Half of a walking toy's right boot, on the side toward the other leg. Positions are (behind the knee, above the floor), and inward from the seam.

- Outer half: 4.8 mm screw bosses at (-30, 18.5), (22, 20) and (8.5, 52), 1.2 past the seam.
- Knee pin: 2.5 mm, at (0, 73); the boot turns on it. The thigh starts 6.5 inward, with an 18 mm barrel round the pin.
- Guide pin: 3.5 mm, at (12, 73), fast in the outer half, 5 past the seam. A link 4.4 wide swings on it.
- Axles: 2.0 mm, 28 long, with rollers 13 wide. The toy's weight must push each axle up to 0.9 forward, onto a catch, where it lies at (±26, 7).
- Sole: 26 x 71.5 mm, underside 2.25 up, held between the halves. A tab on each side, 28 long, reaches 16 from the seam and lies on the shell's floor.
- Ankle disc: 22 mm, glued on at (3, 30), 21.7 inward, with a 2.9 mm peg.
- Other boot: its middle is 61 away.
- A 30 N push on the sole puts 180 N on each pin.
- White; 100,000 a year.

The guide pin already crosses the seam, so I let it locate the halves. Its blind seat is 3.52 mm, and 5.1 mm deep so that the pin never holds the seam open. The screw nests at toe and heel are slots, 0.4 mm longer than wide, that point at the pin. They stop the halves from turning but forgive shrinkage over the boot's length.

The axles lie in slots that rise 15° toward the toe. The floor's push then drives each axle forward with tan 15° = 0.27 of its load, with no spring.

The knee bore is 2.6 mm, for running. It sits in a narrow tongue 6.2 mm deep, 0.3 mm clear of the thigh, with a way cut out for the link.

The shell is moulded ABS with 1.5 mm walls. Its floor is open for the sole, whose edge the halves close round. Screws enter from this side, in deep wells, and so are hidden between the legs. Two upright grooves in the toe face forward, and need the mould's only slide.

The model, in CadQuery:

```python
"""Right boot inner."""

import math
import cadquery as cq

WALL, THIN_WALL = 1.8, 1.5
DRAFT = 1.0
SKIRT = 2.0  # a skin runs this far past its seam
FAR = 45  # beyond any skin
SCREW_CLEAR_D = 2.6
BOSS_D, BOSS_NEST = 4.8, 1.2  # each boss nests in the end of the other half's screw well
WELL_D, WELL_OUTER_D, WELL_FLOOR = 4.8, 7.8, 3.0
PEG_D = 2.5
ROD_D, SHAFT_D, RUN = 2.5, 2.0, 0.2  # knee pin, axles, play in a running bore
CLOSE, LOCATE = 0.1, 0.02  # play in the knee's bore, which keeps the body upright, and round a steel pin that only locates
LEAD = 0.4  # lead-in chamfer
SLOT_SPARE = 0.4  # a locating slot is this much longer than wide
CORNER_R, ROOT_R = 0.8, 0.5  # inside corners between walls, and at the roots of ribs
SHUT = 3  # lean of a window's edges, where the mould's halves shut on each other
HIP_Z = 107
THIGH_L = 35
GUIDE_Y, GUIDE_D = 12, 3.5  # the guide link stands this far behind the thigh's pivots, on pins this thick
CRANK_R, CRANK_RISE = 3, 12
STRIDE = math.degrees(math.atan(CRANK_R / CRANK_RISE))
KNEE_Z = HIP_Z - THIGH_L * math.cos(math.radians(STRIDE))
KNEE_D = 18
TONGUE_R, TONGUE_W = 12.8, 6.2
TONGUE_REAR = GUIDE_Y + 4.1
GUIDE_T = 4.4
GUIDE_EYE_D = 6.8
FOOT = [(0, -38.8, 21, 24.4), (7, -39.3, 21, 24.8), (12.5, -39.2, 21, 24.8), (19, -36.6, 19, 24), (25, -32.4, 15, 21.2), (30, -26.8, 10, 16), (33.5, -19.5, 3, 9), (34.8, -13, -3, 3)]
SHIN = [(0, -17, 38.5, 20.6), (10, -18, 39, 21), (22, -18.5, 35.5, 21.2), (32, -18, 30, 21), (40, -17.2, 25.3, 20.2), (48, -16.2, 21.2, 18.6), (57, -15.2, 17.5, 16.8), (63, -15, 16.3, 16.4), (68.5, -15, 16, 16.4)]
BOOT_Z, WELT_Z = 2, 11.8  # lower edge of the shell, upper edge of the welt
FOOT_FULL, SHIN_FULL = 2.8, 2.4
COLLAR = [(64, -16.2, 17.2, 17.6), (65.2, -17, 18, 18.4), (67.8, -17, 18, 18.4), (69, -16.2, 17.2, 17.6)]
INSTEP_LUG = [(-13, 31), (-21.8, 31), (-20.4, 43, 2), (-13, 44.5)]
TOE_GROOVES, TOE_GROOVE_Z = [(3, 7.8), (10.3, 14.8)], (13.5, 25.5)
BOOT_SCREWS = [(-30, 18.5), (22, 20), (8.5, 52)]
ANKLE = (3, 30)
ANKLE_D = 22
ANKLE_W = 21.7
ROLLERS_Y = (-26, 26)
TYRE_D = 14
TYRE_W = 9
RATCHET_W = 3.5
ROLLER_W = TYRE_W + RATCHET_W + 0.5
AXLE_L = 28
SLOT_SLOPE, ROLLER_SHIFT, ROLLER_SPARE = 15, 0.9, 0.3  # each axle's slots rise toward the toe: travel to the rear, and to spare ahead
SOLE, SOLE_R = [(-13, -36), (13, -36), (13, 35.5), (-13, 35.5)], 7
SOLE_Z, SOLE_T = 2.25, 1.9
GUIDE_PIN_L = 10


def together(*shapes):
    """Several bodies on one workplane."""
    return cq.Workplane("XY").newObject(shapes)


def oblong(x0, y0, x1, y1):
    return [(x0, y0), (x1, y0), (x1, y1), (x0, y1)]


def outline(points, r=0, grow=0):
    """A wire through corners (x, y) or (x, y, radius), grown all round."""
    if sum(a[0] * b[1] - b[0] * a[1] for a, b in zip(points, points[1:] + points[:1])) < 0:
        points = points[::-1]
    spots, corners = [cq.Vector(*p[:2]) for p in points], []
    for k, p in enumerate(spots):
        a, b = (p - spots[k - 1]).normalized(), (spots[(k + 1) % len(spots)] - p).normalized()
        radius = points[k][2] if len(points[k]) > 2 else r
        p = p + (a + b).cross(cq.Vector(0, 0, 1)) * (grow / (1 + a.dot(b)))
        if radius and a.cross(b).Length > 1e-3:
            radius = max(radius + math.copysign(1, a.cross(b).z) * grow, 0.2)
            turn = math.acos(a.dot(b)) / 2
            reach = radius * math.tan(turn)
            corners.append([p - a * reach, p + (b - a).normalized() * (radius * (1 / math.cos(turn) - 1)), p + b * reach])
        else:
            corners.append([p])
    edges = []
    for before, corner in zip(corners[-1:] + corners, corners):
        edges.append(cq.Edge.makeLine(before[-1], corner[0]))
        if len(corner) == 3:
            edges.append(cq.Edge.makeThreePointArc(*corner))
    return cq.Wire.assembleEdges(edges)


def prism(points, z0, z1, draft=0, r=0, grow=0):
    """An outline drawn from z0 to z1; with draft it narrows toward z1."""
    base = outline(points, r, grow).moved(cq.Location((0, 0, z0)))
    if not draft:
        return cq.Solid.extrudeLinear(base, [], cq.Vector(0, 0, z1 - z0))
    top = outline(points, r, grow - abs(z1 - z0) * math.tan(math.radians(draft))).moved(cq.Location((0, 0, z1)))
    return cq.Solid.makeLoft([base, top], True)


def post(x, y, d, z0, z1, draft=0):
    """A round post or hole, d across at z0; with draft it narrows toward z1."""
    place = cq.Location(cq.Plane(origin=(x, y, z0), xDir=(0.6, 0.8, 0), normal=(0, 0, z1 - z0)))
    height = abs(z1 - z0)
    if not draft:
        return cq.Solid.makeCylinder(d / 2, height).moved(place)
    return cq.Solid.makeCone(d / 2, d / 2 - height * math.tan(math.radians(draft)), height).moved(place)


def mouth(x, y, d, z, way, lead=LEAD):
    """The lead-in of a hole that opens at z, upward (way 1) or downward (-1)."""
    return post(x, y, d + 2 * lead + 0.2, z + 0.1 * way, z - (lead + 0.1) * way, 45)


def arch(a, b, depth, full, tilt):
    """One rib of a skin, from a over the given depth to b. full: 2 is an ellipse, 3 fuller."""
    half, lean = (b - a).Length / 2, math.tan(math.radians(2 * DRAFT))
    along = (b - a).normalized()
    up = cq.Vector(0, 0, 1) + tilt
    turns = [k * math.pi / 200 for k in range(201)]
    rises = [abs(math.sin(t)) ** (2 / full) * depth for t in turns]
    flat = [(-half - lean * SKIRT, -SKIRT), *((-(half - lean * h) * math.copysign(abs(math.cos(t)) ** (2 / full), math.cos(t)), h) for t, h in zip(turns, rises)), (half + lean * SKIRT, -SKIRT)]
    fine = [(a + b) * 0.5 + along * s + up * h for s, h in flat]
    run = [0]
    for p, q in zip(fine, fine[1:]):
        run.append(run[-1] + (q - p).Length)
    points = [fine[0]]
    for k in range(1, 14):
        s = run[-1] * k / 14
        i = sum(d <= s for d in run) - 1
        points.append(fine[i] + (fine[i + 1] - fine[i]) * ((s - run[i]) / (run[i + 1] - run[i])))
    points.append(fine[-1])
    ways = [(along * lean + up * way).normalized() * (run[-1] / 14) for way in (1, -1)]
    curve = cq.Edge.makeSpline(points, tangents=ways, parameters=list(range(15)), scale=False)
    return cq.Wire.assembleEdges([curve, cq.Edge.makeLine(fine[-1], fine[0])])


def flowing(ribs, count):
    """Ribs at even steps, on curves that pass through the given ones and never overshoot them."""
    steps = [max(math.dist(a[:2], b[:2]), math.dist(a[2:4], b[2:4]), abs(a[4] - b[4])) for a, b in zip(ribs, ribs[1:])]
    rates = [[(v - u) / h for u, v in zip(a, b)] for a, b, h in zip(ribs, ribs[1:], steps)]
    slopes = [rates[0], *([2 * p * q / (p + q) if p * q > 0 else 0 for p, q in zip(a, b)] for a, b in zip(rates, rates[1:])), rates[-1]]
    out = []
    for i in range(count):
        s, k = i * sum(steps) / (count - 1), 0
        while k < len(steps) - 1 and s > steps[k]:
            s, k = s - steps[k], k + 1
        t, h = s / steps[k], steps[k]
        out.append([(1 + 2 * t) * (1 - t) ** 2 * a + t * (1 - t) ** 2 * h * p + t * t * (3 - 2 * t) * b + t * t * (t - 1) * h * q for a, b, p, q in zip(ribs[k], ribs[k + 1], slopes[k], slopes[k + 1])])
    return out


def hull(sections, full, inset=0, count=18):
    """A smooth half body through sections (z, toe, heel, depth), or the same one inset. Its end faces lean by the draft."""
    ribs = [(toe, z, heel, z, w) for z, toe, heel, w in sections]
    rows, wires = [(cq.Vector(*r[:2]), cq.Vector(*r[2:4]), r[4]) for r in flowing(ribs, count)], []
    for k, (a, b, depth) in enumerate(rows):
        before, after = rows[max(k - 1, 0)], rows[min(k + 1, count - 1)]
        run = (after[0] + after[1] - before[0] - before[1]) * 0.5
        ahead = (b - a).cross(cq.Vector(0, 0, 1)).normalized()
        way = math.copysign(1, ahead.dot(run))
        ahead, slope = ahead * way, (after[2] - before[2]) / abs(ahead.dot(run))
        in_a, in_b = ((after[i] - before[i]).normalized().cross(cq.Vector(0, 0, (2 * i - 1) * way)) * inset for i in (0, 1))
        depth += slope * ahead.dot(in_a + in_b) / 2 - inset * math.hypot(1, slope)
        wires.append(arch(a + in_a, b + in_b, depth, full, ahead * (math.tan(math.radians(DRAFT)) * (1 - 2 * k / (count - 1)))))
    return cq.Solid.makeLoft(wires)


def below():
    """All that lies on the other side of the seam."""
    return cq.Solid.makeBox(600, 600, FAR, cq.Vector(-300, -300, -FAR))


def beyond(at, angle):
    """What lies past a drafted wall, which stands on the seam at a point, reaches 100 to each side and faces the given angle."""
    place = cq.Location((*at, 0), (0, 0, 1), angle) * cq.Location((0, 0, 0), (0, 1, 0), -DRAFT)
    return cq.Solid.makeBox(100, 200, 120, cq.Vector(0, -100, -60)).moved(place)


def wells(places):
    """The sunk holes down which the screws go."""
    return together(*(post(x, y, WELL_D, WELL_FLOOR, FAR, -0.5) for x, y in places))


def well_walls(places):
    """The tubes round the wells, each with a floor, a screw hole and a nest for the boss."""
    return together(*(
        post(x, y, WELL_OUTER_D, 0, FAR, -0.5).cut(
            post(x, y, SCREW_CLEAR_D + 0.1, -1, WELL_FLOOR + 1, DRAFT),
            post(x, y, BOSS_D + 0.2, -1, BOSS_NEST, DRAFT),
            mouth(x, y, BOSS_D + 0.2, 0, -1, 0.3),
        )
        for x, y in places
    ))


def locating_slot(at, dowel, width, z0, z1, draft=0):
    """A slot that points at a dowel: it keeps two mouldings from turning, whatever their shrinkage."""
    w, l = width / 2, (width + SLOT_SPARE) / 2
    angle = math.degrees(math.atan2(dowel[1] - at[1], dowel[0] - at[0]))
    return prism(oblong(-l, -w, l, w), z0, z1, draft, r=w - 0.05).moved(cq.Location((*at, 0), (0, 0, 1), angle))


def tie(at, angle, width, start):
    """A web that joins a boss to the wall beside it."""
    return prism(oblong(start, -width / 2, 6, width / 2), 0, FAR, -0.5).moved(cq.Location((*at, 0), (0, 0, 1), angle))


def corners(form, low=-FAR, high=300):
    """A half form's edges that stand off its seam, between two heights."""
    return form.edges().filter(lambda e: e.positionAt(0.5).z > 3 and low < e.positionAt(0.5).y < high)


def foot(inset=0):
    return hull(FOOT, FOOT_FULL, inset, 16)


def shin(inset=0):
    return hull(SHIN, SHIN_FULL, inset, 16)


def from_front(points, y0, y1, r=0):
    """An outline of (width, height), drawn along the boot from y0 to y1."""
    return prism(points, -y0, -y1, r=r).moved(cq.Location((0, 0, 0), (0, 1, 0), -90))


def knee_scoop(grow=0):
    return post(0, KNEE_Z, KNEE_D + 1.2 + 2 * grow, TONGUE_W - 0.5 - grow, FAR, -DRAFT)


def tongue(z0, inset=0):
    """Round in front, and drawn out to the rear for the guide link's pin."""
    return cq.Workplane(obj=prism(oblong(-TONGUE_R, KNEE_Z - TONGUE_R, TONGUE_REAR, KNEE_Z + TONGUE_R), z0, TONGUE_W - inset, DRAFT, r=TONGUE_R - 0.1, grow=0.05 - inset))


def boot_skin():
    skin = (
        cq.Workplane(obj=foot())
        .union(foot(-0.3).cut(beyond((0, WELT_Z), 90)))
        .union(shin())
        .cut(beyond((0, BOOT_Z), -90))
        .union(hull(COLLAR, SHIN_FULL, 0, 8))
        .cut(knee_scoop())
        .union(tongue(-SKIRT - 0.5).faces(">Z").edges().chamfer(0.5))
        .union(prism(INSTEP_LUG, -SKIRT - 0.3, TONGUE_W, 5, grow=0.2))
        .union(post(*ANKLE, ANKLE_D - 1.5, ANKLE_W + 0.5, 12, -4))
        .cut(together(post(*ANKLE, ANKLE_D + 0.3, ANKLE_W, FAR, -DRAFT), mouth(0, KNEE_Z, ROD_D + CLOSE, TONGUE_W, 1)))
    )
    # Toe grooves
    floor = foot().moved(cq.Location((0.45, -0.1, 0)))
    grooves = [from_front(oblong(w0, TOE_GROOVE_Z[0], w1, TOE_GROOVE_Z[1] - (w0 - 3) / 3), -FAR, -20, r=0.8).cut(floor) for w0, w1 in TOE_GROOVES]
    return skin.cut(together(*grooves))


def guide_way():
    """Where the guide link leaves the tongue."""
    front, low, top = GUIDE_Y - GUIDE_EYE_D / 2 - 0.3, KNEE_Z - GUIDE_EYE_D / 2 - 0.3, KNEE_Z + TONGUE_R + 1
    return prism([(front, low), (TONGUE_REAR + 0.5, low), (TONGUE_REAR + 0.5, top), (front - 4.5, top)], -1, GUIDE_T / 2 + 0.3)


def boot_room():
    axle_z, r = TYRE_D / 2, SHAFT_D / 2
    room = (
        cq.Workplane(obj=foot(THIN_WALL))
        .union(shin(THIN_WALL))
        .cut(together(beyond((0, BOOT_Z + WALL), -90), beyond((0, SHIN[-1][0] - WALL + 0.3), 90)))
        .cut(knee_scoop(1.4))
    )
    room = corners(room, high=BOOT_Z + 2 * WALL).fillet(CORNER_R)
    room = corners(room, low=KNEE_Z - KNEE_D).fillet(ROOT_R)
    room = (
        room.cut(post(*ANKLE, ANKLE_D + 2 * WALL, ANKLE_W - WALL, FAR, -20))
        .union(tongue(-1.5, 1.4).faces(">Z").edges().fillet(CORNER_R))
        .union(prism(oblong(-18.8, 29, -10, 40.5), -1, TONGUE_W - WALL, DRAFT))
        .union(below())
    )
    # Openings for the guide link and the sole, and a hole for the ankle disc's peg
    (_, toe), (w, _), (_, heel), _ = SOLE
    wide, narrow = (h * math.tan(math.radians(SHUT)) for h in (w - SOLE_R + SKIRT, -SOLE_R))
    window = prism([(toe - wide, -SKIRT), (toe - narrow, w, SOLE_R), (heel + narrow, w, SOLE_R), (heel + wide, -SKIRT)], 3, -SOLE_Z - 4, grow=0.1)
    room = (
        room.union(guide_way())
        .union(window.moved(cq.Location((0, 0, 0), (1, 0, 0), 90)))
        .union(post(*ANKLE, PEG_D + 0.5, 10, FAR))
        .union(post(*ANKLE, ANKLE_D - 6, 10, ANKLE_W - WALL + 0.1, DRAFT))
    )
    # Knee bush and slotted seats for the axles
    room = room.cut(post(0, KNEE_Z, 5.5, 0, FAR, -0.5))
    room = room.union(together(post(0, KNEE_Z, ROD_D + CLOSE, -1, 10), mouth(0, KNEE_Z, ROD_D + CLOSE, 0, -1, 0.3)))
    for y in ROLLERS_Y:
        way = oblong(-r - ROLLER_SPARE, -r - RUN, r + ROLLER_SHIFT, r)
        slant = cq.Location((y, axle_z, 0), (0, 0, 1), -SLOT_SLOPE)
        hollows = [
            prism(way, AXLE_L / 2 + 0.2, 0, -0.5, r=0.9).moved(slant),
            prism(way, AXLE_L / 2, 30, 0.5, r=0.9, grow=-0.3).moved(slant),
            prism(way, ROLLER_W / 2 + 0.2, ROLLER_W / 2 + 0.8, 45, r=0.9, grow=0.55).moved(slant),
        ]
        seat = prism(oblong(y - 2.9, SOLE_Z + SOLE_T + 0.1, y + 3.5, axle_z + 2.7), ROLLER_W / 2 + 0.3, FAR, -0.5, r=2.4)
        room = room.cut(seat.cut(*hollows))
        room = room.cut(prism(oblong(y - 2.3, BOOT_Z, y + 2.9, axle_z - 1.8), SOLE[1][0] + 0.25, FAR, -0.5))
    return room


def guide_seat(d, end):
    """Blind seat for the guide link's pin, which is pressed into the outer half until it bottoms"""
    face = GUIDE_T / 2 + 0.1
    return post(GUIDE_Y, KNEE_Z, GUIDE_EYE_D - 0.4, face, TONGUE_W, -0.5).cut(post(GUIDE_Y, KNEE_Z, d, 0, end), mouth(GUIDE_Y, KNEE_Z, d, face, -1, 0.3))


def boot_inner_forms():
    skin = boot_skin().cut(wells(BOOT_SCREWS))
    room = (
        boot_room()
        .cut(guide_seat(GUIDE_D + LOCATE, GUIDE_PIN_L / 2 + 0.1))
        .union(post(GUIDE_Y, KNEE_Z, GUIDE_D + LOCATE, 0, GUIDE_PIN_L / 2 + 0.1))
        .cut(well_walls(BOOT_SCREWS))
    )
    # The guide pin locates the halves, so the far nests at toe and heel are slots
    dowel, nest = (GUIDE_Y, KNEE_Z), BOSS_D + RUN + 0.01
    for at in BOOT_SCREWS[:2]:
        room = room.union(together(locating_slot(at, dowel, nest, -1, BOSS_NEST, DRAFT), locating_slot(at, dowel, nest + 2 * LEAD, -0.1, LEAD, 45)))
    room = room.cut(tie(BOOT_SCREWS[0], 145, 6.4, 2.7))
    return skin, room


def make_right_boot_inner():
    skin, room = boot_inner_forms()
    return skin.cut(room)


result = make_right_boot_inner()
```
